A lead screw crosses a router's gantry and passes in front of the left upright. Its end needs a bearing there, and this part carries it.

Datum: the screw's axis, in the plane of the upright's outer face. The upright is a 20 mm square bar whose middle line lies 30 mm behind the axis. One M5 screw can enter its outer face on that line, level with the axis. The ball bearing, 8 × 16 × 5 mm, sits from 0 to 5 mm outside the plane and is put into the part from the inner side. The lead screw turns in it and ends 8.5 mm outside the plane.

The bearing sees no thrust, only part of the screw's 76 g and slight misalignment. With one fixing, the part must still not swing. 5,000 a year, for indoor use.

One screw lets an arm swing, so a lip does the second screw's job. It is 3 mm thick and stands 4 mm inwards, hooking behind the upright's rear face, 40 mm from the axis.

The arm is moulded in ABS, 8.5 mm thick, so the lead screw ends flush with its outer face. All pockets open to the inner face. A plain two-part mould can then form everything, with no slides.

The bearing seat is bored to 15.92 mm after moulding, 5 mm deep. A slightly deeper 13 mm relief keeps the inner ring off the floor, and a 9.5 mm hole lets the screw through. The round end has a radius of 11.5 mm.

A window beside the bearing leaves a 2 mm ring. Four pockets surround the M5 boss, with thin ribs between them and a 3 mm outer skin. They keep the plastic even in thickness and the arm light.

CAD program (FreeCAD, mm):

```python
"""Bearing arm. Its own outer face lies on z = 0 and the upright's on z = 8.5, with z inwards along the screw's axis and x to the front; a lip behind the upright keeps the arm level."""

import math
import FreeCAD as App
import Part
from FreeCAD import Vector

PROFILE = 20  # 20 x 20 profile, slot 6
UPRIGHT_X = 16
SUPPORT_AXIS = 20
BEARING_D = 16
BEARING_W = 5
BEARING_RELIEF = 13
PRESS = 0.08  # interference of the bearing in its seat, which has a shoulder and is sized to H7 after moulding
LEAD_IN = 0.5
M5_CLEAR = 5.5
WALL, RIB, THIN_RIB = 3, 2.5, 2
DRAFT, CORE_DRAFT = 0.5, 1
POCKET_CORNER, ROOT_R = 1.4, 1
SCREW_BOSS = 10  # round an M5 hole
ARM_T, ARM_R, ARM_TAIL, ARM_LIP, ARM_HOLE = 8.5, 11.5, 43, 4, 9.5
ARM_WINDOW, ARM_WINDOW_L, ARM_RING = 17, 13.5, 10
HALF = PROFILE / 2
GANTRY_FACE = UPRIGHT_X + HALF
X_AXIS_X = GANTRY_FACE + SUPPORT_AXIS
PLATE_REACH = X_AXIS_X - UPRIGHT_X
X = Vector(1, 0, 0)
Y = Vector(0, 1, 0)
Z = Vector(0, 0, 1)


def slope(degrees):
    return math.tan(math.radians(degrees))


def drill(part, start, way, d, depth, lead_in=0):
    """Cuts a flat-bottomed hole into the part."""
    part = part.cut(Part.makeCylinder(d / 2, depth, start, way))
    if lead_in:
        part = part.cut(Part.makeCone(d / 2 + lead_in, d / 2, lead_in, start, way))
    return part


def core_pin(start, way, d, length, angle=CORE_DRAFT):
    """It widens from that diameter by its draft."""
    return Part.makeCone(d / 2, d / 2 + length * slope(angle), length, start, way)


def outline(centres, sides, r, hub_r, hub_way, inset, z):
    """A round-cornered outline that closes along a hub about the origin; the sides are given by their outward normals."""
    normals = [(centres[0] * -1).normalize()] + sides + [(centres[-1] * -1).normalize()]
    up = Vector(0, 0, z)
    edges = []
    first = last = None
    for centre, n1, n2 in zip(centres, normals[:-1], normals[1:]):
        a, b, c = [centre + up + n * (r - inset) for n in (n1, (n1 + n2).normalize(), n2)]
        if last is None:
            first = a
        else:
            edges.append(Part.LineSegment(last, a).toShape())
        edges.append(Part.Arc(a, b, c).toShape())
        last = c
    edges.append(Part.Arc(last, hub_way * (hub_r + inset) + up, first).toShape())
    return Part.Wire(edges)


def core(centres, sides, r, hub_r, hub_way, depth, angle=CORE_DRAFT):
    """It narrows with its draft from the arm's inner face down."""
    mouth = outline(centres, sides, r, hub_r, hub_way, 0, ARM_T)
    floor = outline(centres, sides, r, hub_r, hub_way, depth * slope(angle), ARM_T - depth)
    return Part.makeLoft([mouth, floor], True, True)


def pocket(length, width, depth):
    """What a core leaves hollow beside the screw's boss, which is at the origin: with draft, round corners and a round floor."""
    r = POCKET_CORNER
    near = THIN_RIB / 2 + r
    far = math.sqrt((SCREW_BOSS / 2 + r) ** 2 - near**2)
    centres = [
        Vector(far, near, 0),
        Vector(length - r, near, 0),
        Vector(length - r, width - r, 0),
        Vector(near, width - r, 0),
        Vector(near, far, 0),
    ]
    room = core(centres, [Y * -1, X, Y, X * -1], r, SCREW_BOSS / 2, Vector(1, 1, 0).normalize(), depth)
    root = [e for e in room.Edges if e.BoundBox.ZMax < ARM_T - depth + 0.01]
    return room.makeFillet(ROOT_R, root)


def arm_outline(inset, z):
    r, tail = ARM_R - inset, -ARM_TAIL + inset
    return Part.Wire([
        Part.Arc(Vector(0, -r, z), Vector(r, 0, z), Vector(0, r, z)).toShape(),
        Part.LineSegment(Vector(0, r, z), Vector(tail, r, z)).toShape(),
        Part.LineSegment(Vector(tail, r, z), Vector(tail, -r, z)).toShape(),
        Part.LineSegment(Vector(tail, -r, z), Vector(0, -r, z)).toShape(),
    ])


lip = -PLATE_REACH - HALF

window_r = 0.5
window_y = ARM_WINDOW / 2 - window_r
window_x = -math.sqrt((ARM_RING + window_r) ** 2 - window_y**2)
window = core(
    [
        Vector(window_x, window_y, 0),
        Vector(-ARM_WINDOW_L + window_r, window_y, 0),
        Vector(-ARM_WINDOW_L + window_r, -window_y, 0),
        Vector(window_x, -window_y, 0),
    ],
    [Y, X * -1, Y * -1],
    window_r,
    ARM_RING,
    X * -1,
    ARM_T,
)

# four pockets round the screw's boss
front = pocket(PLATE_REACH - ARM_WINDOW_L - RIB, ARM_R - RIB, ARM_T - WALL)
back = pocket(-PLATE_REACH - lip - LEAD_IN, ARM_R - RIB, ARM_T - WALL).mirror(Vector(0, 0, 0), X)
hollows = []
for room in (front, back):
    for side in (room, room.mirror(Vector(0, 0, 0), Y)):
        hollows.append(side.translated(Vector(-PLATE_REACH, 0, 0)))

arm = Part.makeLoft([arm_outline(0, ARM_T), arm_outline(ARM_T * slope(CORE_DRAFT), 0)], True, True)

# the wedge narrows along y, which is then turned up to z
t = ARM_LIP * slope(DRAFT)
ledge = Part.makeWedge(
    -ARM_TAIL, 0, -ARM_R, -ARM_R + t, -ARM_TAIL + t,
    lip, ARM_LIP, ARM_R, ARM_R - t, lip - t,
)
ledge.rotate(Vector(0, 0, 0), X, 90)
ledge.translate(Vector(0, 0, ARM_T))
arm = arm.fuse(ledge).removeSplitter()

arm = arm.cut(window)
for room in hollows:
    arm = arm.cut(room)
arm = drill(arm, Vector(0, 0, ARM_T), Z * -1, BEARING_D - PRESS, BEARING_W, LEAD_IN)
arm = drill(arm, Vector(0, 0, ARM_T), Z * -1, BEARING_RELIEF, BEARING_W + 0.6)
arm = arm.cut(core_pin(Vector(0, 0, 0), Z, ARM_HOLE, ARM_T))
arm = arm.cut(core_pin(Vector(-PLATE_REACH, 0, 0), Z, M5_CLEAR, ARM_T))

result = arm.removeSplitter()
Part.show(result)
```
